A toothed belt bends a robot's wrist, and this is the pulley on the driven shaft. The belt is HTD 5M, 25 mm wide; the motor's flanged pulley has 30 teeth, and the driven shaft must turn at half its speed, up to 1524 rpm. Measured outward from the shaft's end face, the belt's centre is at 10.75 mm. The shaft ends in a Ø46 spigot 4 mm long, with six M4 threads on Ø39, 14 mm deep, and a Ø32 bore. Out of that bore comes a Ø30 cable sleeve, to 22 mm, that must not be touched. The pulley passes 24 N m at peak, and the belt is set to about 150 N a span. The room is dry, and 300 are needed a year.

Half speed means 60 teeth, Ø95.5 on the pitch line. The motor's pulley has flanges that guide the belt, so this one goes without, and its 27 mm face leaves about 1 mm on each side of the belt.

It spins fast at the end of the arm, so I make it of 6061 aluminium, turned, with the tooth grooves milled and the surface anodised against belt wear. Plain slots, 3.2 mm wide with sharp edges, wouldn't do: the belt's teeth are about 3.6 mm wide at the root, so each edge would bite 0.2 mm into them. The grooves therefore get the standard HTD 5M form for 60 teeth from a stock form cutter, edges included. The program draws it with a round bottom, 3.3 mm wide and 2.2 mm deep, and with edges rounded to 0.4 mm, so each mouth opens to about 4.1 mm.

A Ø46 recess, 3 mm deep, centres it on the spigot. The web behind it is 14 mm thick. Six M4 screws pass it, tightened to half for the aluminium; friction then holds 6 x 3.3 kN x 0.15 x 19.5 mm = 58 N m against 24. Their heads lie in a Ø50 recess from outside. The bore is Ø32, 1 mm clear of the cable sleeve all round. It comes within 1.25 mm of the screw holes, which is thin, but that edge lies clamped between the screw heads and the shaft.

CAD program (CadQuery, mm):

```python
"""J5 pulley. The shaft's end face lies at z = -104, and outward is -z."""

import math
import cadquery as cq

LEAD_IN = 0.5
BORE, FLANGE, FACE, GRIP = 32, 46, 104, 14
PCD, N, CLEARANCE = 39, 6, 4.5  # M4 screws
BELT_PITCH = 5
BELT_LAND = 0.57
TEETH, WIDTH, PILOT, RECESS = 60, 27, 3, 50
GROOVE_W, GROOVE_DEPTH, GROOVE_EDGE = 3.3, 2.2, 0.4  # close to the form that a stock HTD 5M cutter gives; the last is the radius at the mouth

PULLEY_FRONT, PULLEY_BACK = PILOT - FACE, PILOT - FACE - WIDTH
PULLEY_WEB = -FACE - GRIP


def grooved(low, high):
    """An HTD 5M pulley's rim, with a groove on +x; the grooves' edges are rounded to spare the belt's teeth."""
    r = TEETH * BELT_PITCH / (2 * math.pi) - BELT_LAND
    grooves = (
        cq.Workplane("XY", origin=(0, 0, low))
        .polarArray(r - GROOVE_DEPTH + GROOVE_W / 2 + 1, 0, 360, TEETH)
        .slot2D(2 + GROOVE_W, GROOVE_W)
        .extrude(high - low)
    )
    return (
        cq.Workplane("XY", origin=(0, 0, low))
        .circle(r)
        .extrude(high - low)
        .cut(grooves)
        .edges("|Z")
        .filter(lambda e: math.hypot(e.Center().x, e.Center().y) > r - 0.1)
        .fillet(GROOVE_EDGE)
    )


# On each end face the seat's mouth is the largest circle but the rim's.
MOUTH = cq.selectors.RadiusNthSelector(-2)

result = (
    grooved(PULLEY_BACK, PULLEY_FRONT)
    .faces(">Z").workplane()
    .cboreHole(BORE, FLANGE, PILOT)
    .faces("<Z").workplane()
    .circle(RECESS / 2)
    .cutBlind(PULLEY_BACK - PULLEY_WEB)
    .faces(">Z").edges(MOUTH).chamfer(LEAD_IN)
    .faces("<Z").edges(MOUTH).chamfer(LEAD_IN)
    .faces(">Z").workplane()
    .polarArray(PCD / 2, 180 / N, 360, N)
    .hole(CLEARANCE)
)
```
